- Front support for the rope sheave at the head of a dock hoist.
- Datum: the middle of its top edge, level with the top of the post.
- Behind it are two flat seats in one plane, from 61 to 98 mm either side of centre. A 3/8 in bolt goes through each, 76 mm off centre and 18 mm down.
- The sheave's bushing, 19 mm across, ends in the same plane, 44 mm down on the centre line. A 1/2 in bolt clamps it against this part.
- A thin sheet cover lies on the front, down to 29 mm from the top; it must lie flat.
- Half of the sheave's load comes here: 2.1 kN, downwards.
- Outdoors, in fresh-water spray. 500 needed a year.

All three things behind this part end in one plane, so it can stay flat: no bends, just an outline and three holes.

It is laser-cut from 6.35 mm 6061-T6 plate, 197 × 76.2 mm, and tumbled. Standing on edge between bolts 152 mm apart, it sees 2,100 × 152 / 4 / 6,145 = 13 MPa. The plate is thick for that load, but it also has to stay flat when the 1/2 in bolt draws the bushing against its unsupported middle.

The holes are 10.3 mm for the outer bolts and 13.5 mm for the sheave's bolt, which leaves room to line up the stack. The length covers both seats. The 76.2 mm height leaves 32 mm below the sheave's bolt. Corners of 3.2 mm radius take the sharpness off the ends.

The model, in CadQuery:

```python
"""Flat strap."""

import cadquery as cq

IN = 25.4
PLATE = 6.35
SMALL_HOLE, LARGE_HOLE = 10.3, 13.5
POST_L = 81 * IN
POST_TOP = PLATE + POST_L
LIP_Y = 76  # outer bolts, either side of centre
COVER_BOLT_Z = POST_TOP - 18
STRAP_L, STRAP_H = 197, 3 * IN
TOP_SHEAVE_Z = POST_TOP - 44


def strap_holes():
    return (
        cq.Workplane("YZ")
        .pushPoints([(-LIP_Y, COVER_BOLT_Z - POST_TOP), (LIP_Y, COVER_BOLT_Z - POST_TOP)])
        .circle(SMALL_HOLE / 2)
        .pushPoints([(0, TOP_SHEAVE_Z - POST_TOP)])
        .circle(LARGE_HOLE / 2)
        .extrude(PLATE)
    )


strap = (
    cq.Workplane("YZ")
    .center(0, -STRAP_H / 2)
    .rect(STRAP_L, STRAP_H)
    .extrude(PLATE)
    .edges("|X")
    .fillet(PLATE / 2)
    .cut(strap_holes())
)

result = strap
```
